Both main wheels of a 50 kg drone need sprung legs for landings on grass at 3 g, which is 736 N on each wheel; 100 sets a year. The legs hang under the pod from four M6 bolts at x ±80 mm and y 1,415 and 1,475, against spacers that end 343 mm above the ground. The 150 mm wheels run on 8 mm axle bolts at y 1,400, 75 mm up, with their middles 384 mm to each side and the inner ends of their spacers at x ±360.

One bent strip can be both legs and the spring, with no joints to work loose. It is laser cut from 6 mm 7075-T6, bent to a 235 mm radius on each side and polished.

The worst section is at the bolts, 304 mm inside the wheel's middle. The strip is 110 mm wide there, less two 6.6 mm holes: 736 x 304 / 581 mm³ = 385 MPa. 7075-T6 yields at about 500, while 6061-T6, at about 275, would stay bent.

Toward the wheel the lever gets shorter, so the strip tapers to 52 mm at the foot. The taper also leads it forward, from the bolts' middle at y 1,445 to the axle at 1,400.

The legs end upright, so the axle bolt passes square through an 8.2 mm hole. The foot reaches 20 mm below it, with rounded corners, and stays 55 mm off the ground.

The model, in CadQuery:

```python
"""Main gear arch."""

import math
import cadquery as cq


def sin(degrees):
    return math.sin(math.radians(degrees))


def cos(degrees):
    return math.cos(math.radians(degrees))


Y = cq.Vector(0, 1, 0)
PLAY = 0.2  # of the axle bolt in its hole
MAIN_Y = 1400
MAIN_WHEEL = 150
AXLE = 8
ARCH, ARCH_TOP, ARCH_FLAT, ARCH_RADIUS, ARCH_TOE = 6, 343, 122, 235, 20
ARCH_Y, ARCH_FOOT = (1390, 1500), 52
ARCH_BOLT_X, ARCH_BOLT_Y = 80, (1415, 1475)


def arch_bolts():
    return [(side * ARCH_BOLT_X, y) for y in ARCH_BOLT_Y for side in (1, -1)]


ARCH_X, ARCH_KNEE = ARCH_FLAT + ARCH_RADIUS, ARCH_TOP - ARCH / 2 - ARCH_RADIUS
ARCH_CORNER = 6


def arch_edges(share):
    """Front and rear edge y, a share of the way round the bow."""
    return [top + (MAIN_Y + way * ARCH_FOOT / 2 - top) * share for top, way in zip(ARCH_Y, (-1, 1))]


sections = []
for k in range(10):
    turn, (front, back) = 10 * k, arch_edges(k / 9)
    plane = cq.Plane(
        origin=(ARCH_FLAT + ARCH_RADIUS * sin(turn), (front + back) / 2, ARCH_KNEE + ARCH_RADIUS * cos(turn)),
        xDir=Y,
        normal=(cos(turn), 0, -sin(turn)),
    )
    sections.append(cq.Workplane(plane).rect(back - front, ARCH).val())
bow = cq.Workplane(obj=cq.Solid.makeLoft(sections))

foot_height = ARCH_KNEE - MAIN_WHEEL / 2 + ARCH_TOE
foot = (
    cq.Workplane("YZ", origin=(ARCH_X - ARCH / 2, 0, 0))
    .moveTo(MAIN_Y, ARCH_KNEE - foot_height / 2)
    .rect(ARCH_FOOT, foot_height)
    .moveTo(MAIN_Y, MAIN_WHEEL / 2)
    .circle((AXLE + PLAY) / 2)
    .extrude(ARCH)
    .edges("|X and <Z")
    .fillet(ARCH_CORNER)
)
leg = bow.union(foot)

arch = (
    cq.Workplane("XY", origin=(0, 0, ARCH_TOP))
    .moveTo(0, sum(ARCH_Y) / 2)
    .rect(2 * ARCH_FLAT, ARCH_Y[1] - ARCH_Y[0])
    .pushPoints(arch_bolts())
    .circle(6.6 / 2)
    .extrude(-ARCH)
    .union(leg)
    .union(leg.mirror("YZ"))
)

result = arch
```
